- Feeds +40 V to the underside of the pressure rubber round a fingertip.
- Datum: the fingertip's hinge, axis z; x toward the tip, y to the palm side.
- It lies on a wooden cone, 12.75 mm across at x = 0 and 10.95 mm at x = 25. The rubber begins 0.1 mm above the wood.
- A 5 mm wide wiring channel runs along the -z side to x = 19.5 and must stay open.
- A foam frame is stuck over the part: outside x = 0.5 to 24.5, window 1.3 to 23.7. On the palm side a plane leaning 35° cuts it back, 0.57 mm from the hinge axis outside and 1.43 mm at the window.
- Round the finger the frame leaves 62.8° open and its window 76.4°, both centred 6.8° from -z toward y.
- Visitors touch the finger, so live edges must be covered.
- Volume: twenty a year.

Visitors' hands and 40 V settle the outline: the foam must overlap this sheet on every side. I run it from x = 0.7 to 24.3 and leave 66.2° open round the finger, about 0.2 mm inside the frame's outer edge. It still reaches well under the frame, so the rubber in the window has copper beneath all of it.

The open strip also clears the wiring channel. It sits off centre as the frame does, with more room on the palm side.

On the palm side the sheet is cut along the frame's 35° slant, 1.12 mm from the hinge axis. There it begins at about x = 5.8, so the joint can close.

The material is PET film clad with copper, 0.1 mm thick, copper outward to meet the rubber. The UV laser cuts the flat blank, and rolling it warm round a mandrel sets the cone, so the adhesive doesn't have to hold it bent.

The model, in CadQuery:

```python
"""Finger tip electrode."""

import math
import cadquery as cq

# copper-clad film, copper outward: the common electrode at +40 V; the frame covers all its edges
THICKNESS, TOP, MARGIN, SEAM = 0.1, 0.1, 0.3, 7.8
MOUNTING_TAPE_MARGIN = 0.1
SKIN = 0.825
SLEEVE_GAP = 0.4  # from a sleeve's edge to the hinge's axis
SEAM_SHIFT = 0.8  # the sheets under the film leave more room on the tail's side
BEND = 70
LITTLE_SIDE = -90
LENGTH, ROOT_D, END_D = 25, 14.4, 12.6  # from hinge to tip, diameters over the skin
TIP_R = 0.5  # the wooden tip is blunt, and backs its sleeve and the cells in it to the open end


def wood_r(x):
    return (ROOT_D + (END_D - ROOT_D) * x / LENGTH) / 2 - SKIN


def round_sleeve(run):
    """So many mm round a sleeve, in degrees."""
    return math.degrees(run / (wood_r(LENGTH / 2) + SKIN))


start = SLEEVE_GAP + MARGIN
end = LENGTH - TIP_R - MARGIN + MOUNTING_TAPE_MARGIN

# Where the sheet begins, and how far it runs round the segment
half, shift = round_sleeve(SEAM / 2), round_sleeve(SEAM_SHIFT)
first = LITTLE_SIDE + shift + half
turn = 360 - 2 * half

core = (
    cq.Workplane("XY")
    .polyline([(start, 0), (end, 0), (end, wood_r(end) + TOP), (start, wood_r(start) + TOP)])
    .close()
    .revolve(turn, (0, 0, 0), (1, 0, 0))
    .rotate((0, 0, 0), (1, 0, 0), first)
)

# A sleeve is cut back on the palm side, so that the hinges close
half_bend = math.radians(BEND / 2)
gap = SLEEVE_GAP + MARGIN + (SKIN - TOP) * math.sin(half_bend)
facing = cq.Vector(math.cos(half_bend), -math.sin(half_bend), 0)
mitre = cq.Plane(origin=facing * gap, xDir=(0, 0, 1), normal=facing)
core = core.intersect(cq.Workplane(mitre).rect(80, 80).extrude(50))

# The sheet lies under the core's conical face
outer = core.faces("%CONE").val()
electrode = cq.Solid.makeSolid(outer.thicken(-THICKNESS).Shells()[0])

result = cq.Workplane(obj=electrode)
```
